The table of our surface grinder rolls on two rows of twelve 16 mm balls. The front row also guides it, and that row needs a track. One lies in the saddle; the same piece, turned over, hangs under the table.

- Both seats are 28 wide. Their floors are 38.6 apart, with the balls' centres midway and a cage 6 thick between the tracks.
- The outermost balls sit 214 from the cage's middle, and the cage travels 127 each way from the track's middle.
- Stops close the saddle's seat 356 from its middle.
- Felts at the saddle's ends wipe the upper track, which leaves them and comes back at every long stroke.
- Oil rises through the saddle's seat on the centre line, 195 left of the middle.

The most heavily loaded ball presses with 156 N. There is abrasive dust all round. We need 600 a year.

The track must guide as well as carry, so it has a 90 degree vee. Each ball touches two flanks with 156 / √2 = 110 N. On a plane that gives (6 x 110 x 115,400² / (π³ x 8²))^(1/3) = 1,640 N/mm², which calls for bearing steel: 100Cr6, milled, hardened and ground.

- **Height 16.** It ends 3.3 short of the balls' centres, so two tracks leave 6.6 for the cage.
- **Length 700.** The balls reach 214 + 127 = 341 from the middle, which is still short of the 5 mm bevels at the ends. The bevels lead the track back onto the felts.
- **Root.** A slot 4 wide lets the grinding wheel run out.
- **Screws.** Five M4 heads sink into the root. Their counterbores reach 4 from the centre line and the balls run at 5.7, so the rolling lines stay whole.

A 3 mm hole at the oil point brings the oil up into the vee.

The model, in FreeCAD:

```python
"""Vee race."""

import math

import FreeCAD as App
import Part
from FreeCAD import Vector

UP = Vector(0, 0, 1)
DOWN = Vector(0, 0, -1)
SIDES = (-1, 1)
CLEAR = {3: 3.4, 4: 4.5, 5: 5.5, 6: 6.6, 8: 9, 10: 11, 12: 13.5}
COUNTERBORE = {4: 8, 5: 10, 6: 11, 8: 15, 12: 20}
SLIP = 0.02
SIGHT_X = -195
RACE_L, RACE_W = 700, 28
VEE_RACE_H = 16
RACE_VEE = 8
VEE_RACE_LEAD = 5
RACE_HOLES, RACE_GRIP = [k * 165 for k in range(-2, 3)], 5


def holes(places, way, d, depth):
    return [Part.makeCylinder(d / 2, depth, Vector(*at), way) for at in places]


def counterbored(places, way, d, depth, sink):
    return holes(places, way, CLEAR[d], depth) + holes(places, way, COUNTERBORE[d], sink)


def race_holes(y, top):
    """For the screws, and for the oil that wells up from the saddle's gallery."""
    screws = counterbored([(x, y, top) for x in RACE_HOLES], DOWN, 4, top, top - RACE_GRIP)
    return screws + holes([(SIGHT_X, y, 0)], UP, 3, top)


def race_leads(top, size):
    """What the bevels take off both ends, in x, z."""
    return [[(s * (RACE_L / 2 + u), top + v) for u, v in ((-size - 2, 2), (2, 2), (2, -size - 2))] for s in SIDES]


root, half = VEE_RACE_H - RACE_VEE, RACE_W / 2 - SLIP / 2
floor, radius = root - 0.5, 1


def at_end(y, z):
    """A point of the section at the race's low end."""
    return Vector(-RACE_L / 2, y, z)


def root_corner(side):
    """The rounded corner at the foot of the relief groove."""
    y, z = 2 - radius, floor + radius
    bulge = radius * math.sqrt(0.5)
    return Part.Arc(at_end(side * 2, z), at_end(side * (y + bulge), z - bulge), at_end(side * y, floor)).toShape()


sides = Part.makePolygon([at_end(y, z) for y, z in [
    (-2, floor + radius), (-2, root + 2), (-RACE_VEE, VEE_RACE_H), (-half, VEE_RACE_H), (-half, 0),
    (half, 0), (half, VEE_RACE_H), (RACE_VEE, VEE_RACE_H), (2, root + 2), (2, floor + radius)]])
bottom = Part.LineSegment(at_end(2 - radius, floor), at_end(radius - 2, floor)).toShape()
section = Part.Wire(sides.Edges + [root_corner(1), bottom, root_corner(-1)])
race = Part.Face(section).extrude(Vector(RACE_L, 0, 0))

race = race.cut(Part.makeCompound(holes([], UP, 1, 1)) if not RACE_HOLES else race_holes(0, VEE_RACE_H))
for lead in race_leads(VEE_RACE_H, VEE_RACE_LEAD):
    points = [Vector(x, -RACE_W, z) for x, z in lead]
    race = race.cut(Part.Face(Part.makePolygon(points + points[:1])).extrude(Vector(0, 2 * RACE_W, 0)))

result = race.removeSplitter()
Part.show(result)
```
